Two 6005 ball bearings (25 x 47 x 12 mm, inner ring 32 mm across) run side by side on the 25 mm axle of a cart's drive wheel. A ring is needed in two places on each axle, to hold a 4 mm gap between the inner rings and another 4 mm from the outer bearing to the wheel hub. An M8 end screw clamps the whole row with up to 15 kN; between the bearings, a fixed housing lip, 4 mm wide and with a 41 mm bore, surrounds the ring, and both outer rings sit against it. The need is 800 a year.

Both gaps are 4 mm, so one ring fits both places. It turns with the axle and may touch the bearings only at their inner rings. I make it 30 mm outside, 2 mm less than those rings, which keeps it off the seals and 5.5 mm from the fixed lip all round.

The bore is 25.2 mm, so it slides over the axle without locating on it. That leaves about 208 mm² of face. The bearings' bore edges are rounded by up to 1 mm, so they may touch it only from 27 mm outward, on 134 mm². There 15 kN presses it with 112 MPa, which the steel carries easily.

The ring is turned in free-cutting steel, parted off and then faced to length. Its two faces must be parallel, because a wedge here would tilt the bearing rings and make the wheel run out. Nor may the ring be shorter than the housing lip: the end screw would then draw the inner rings together and press through the balls, and a 6005 is rated for only about 6.5 kN at rest. So I have it faced to between 4.00 and 4.02 mm, and the lip must measure 3.98 to 4.00 mm. Blackening is enough protection.

The model, in FreeCAD:

```python
"""Bearing spacer."""

import FreeCAD as App
import Part
from FreeCAD import Vector

BORE = 25
BEARING_W = 12
BEARING_AT = (11, 27)
AXLE_COLLAR = 30
SPACER_L = BEARING_AT[1] - BEARING_AT[0] - BEARING_W

SPACER_BORE = BORE + 0.2

collar = Part.makeCylinder(AXLE_COLLAR / 2, SPACER_L)
bore = Part.makeCylinder(SPACER_BORE / 2, SPACER_L + 2, Vector(0, 0, -1))

result = collar.cut(bore)
Part.show(result)
```
